A robot's balancer is a steel barrel with compression springs round a pull rod. This part closes the end where the rod comes out. Datum: the barrel's end face.

- Barrel 140 mm outside, 130 mm bore.
- Springs stand on a face 5 mm inside the barrel and push outward with up to 4.2 kN. The outer spring is 106 mm inside; the middle one is 98 mm outside.
- The inner spring's plastic guide needs a 48 mm spigot inside the barrel; its flange is 80 mm across.
- The 25 mm rod slides in a bush, 32 mm outside and 25 mm long, behind a wiper 35 mm outside and 7 mm deep.
- The piston's stroke is about 280 mm, at up to 0.5 m/s, so air must get in and out.
- Dusty surroundings; 40 a year.

Everything here is round about the rod, so it is one turned piece of S355, which welds to the barrel. A 140 mm flange, 12 mm thick, covers the barrel's end, and a 5 mm spigot, 0.12 mm under the bore, centres it for welding.

Wiper, bush and a 3 mm shoulder behind the bush need 35 mm of length, while flange and spigot give 17. An 18 mm boss adds the rest and is also the 48 mm spigot for the guide. The shoulder's 27 mm bore clears the rod and stops the bush as it is pressed in.

The vents are twelve 3.5 mm holes, evenly spaced at 51 mm radius. They come out between the middle spring, which ends at 49 mm, and the outer one, which starts at 53. One such hole would be far too small: at 0.5 m/s the piston would have to drive the air through it at 660 m/s, twice the speed of sound, so the barrel would act as an air spring. Twelve bring the air down to 55 m/s and its push on the piston to some 60 N. The piston moves as much air at the barrel's other end, which is closed, so the designer of the head there is asked for four 6 mm holes, about the same area. The bush's seat is bored after welding, true to the barrel, or the rod would bind.

CAD program (CadQuery, mm):

```python
"""Balancer foot. z runs outward along the rod; the barrel's end face lies at z = 604."""

import cadquery as cq

SEALED_FIT = 0.12
SEAT_TIGHT = 0.03
LEAD = 0.8  # lead-in chamfer

BALANCER_TUBE, BALANCER_SPAN = (140, 5), (78, 604)  # honed cylinder tube
BALANCER_END_T = 12
BALANCER_SPIGOT_L = 20
PISTON_AT = 108
PISTON_T = 15
BUSH = (32, 25)
WIPER = (35, 7)
BUSH_SHOULDER = (27, 3)
BALANCER_VENTS = (51, 12)  # between the middle and the outer spring
GUIDE_BOSS = (48, 12)
SPRING_L = BALANCER_SPAN[1] - BALANCER_SPIGOT_L / 4 - PISTON_AT - PISTON_T


def turned(profile):
    """Revolves (diameter, z) points about z; a third number chamfers that corner."""
    points = [(p[0] / 2, p[1]) for p in profile]
    section = cq.Sketch().polygon(points + points[:1])
    for p in profile:
        if len(p) > 2:
            corner = cq.selectors.NearestToPointSelector((p[0] / 2, p[1], 0))
            section = section.reset().vertices(corner).chamfer(p[2])
    return cq.Workplane("XZ").placeSketch(section.reset()).revolve(360, (0, 0, 0), (0, 1, 0))


BALANCER_BORE = BALANCER_TUBE[0] - 2 * BALANCER_TUBE[1]
SPRING_TOP = PISTON_AT + PISTON_T
FOOT_END = BALANCER_SPAN[1] + BALANCER_END_T
SPRING_SEAT = SPRING_TOP + SPRING_L
BUSH_AT = FOOT_END - WIPER[1] - BUSH[1]
FOOT_BOSS_AT, FOOT_SPIGOT_D, BUSH_SEAT_D = BUSH_AT - BUSH_SHOULDER[1], BALANCER_BORE - SEALED_FIT, BUSH[0] - SEAT_TIGHT
BALANCER_FOOT_PROFILE = [(BUSH_SHOULDER[0], FOOT_BOSS_AT), (GUIDE_BOSS[0], FOOT_BOSS_AT, 2), (GUIDE_BOSS[0], SPRING_SEAT), (FOOT_SPIGOT_D, SPRING_SEAT, 1), (FOOT_SPIGOT_D, BALANCER_SPAN[1]), (BALANCER_TUBE[0], BALANCER_SPAN[1]),
                         (BALANCER_TUBE[0], FOOT_END, 2), (WIPER[0], FOOT_END, LEAD), (WIPER[0], FOOT_END - WIPER[1]), (BUSH_SEAT_D, FOOT_END - WIPER[1], 0.5), (BUSH_SEAT_D, BUSH_AT), (BUSH_SHOULDER[0], BUSH_AT)]

vents = (
    cq.Workplane("XY", origin=(0, 0, FOOT_END))
    .polarArray(BALANCER_VENTS[0], 0, 360, BALANCER_VENTS[1])
    .circle(3.5 / 2)
    .extrude(SPRING_SEAT - FOOT_END)
)
foot = turned(BALANCER_FOOT_PROFILE).cut(vents)

result = foot
```
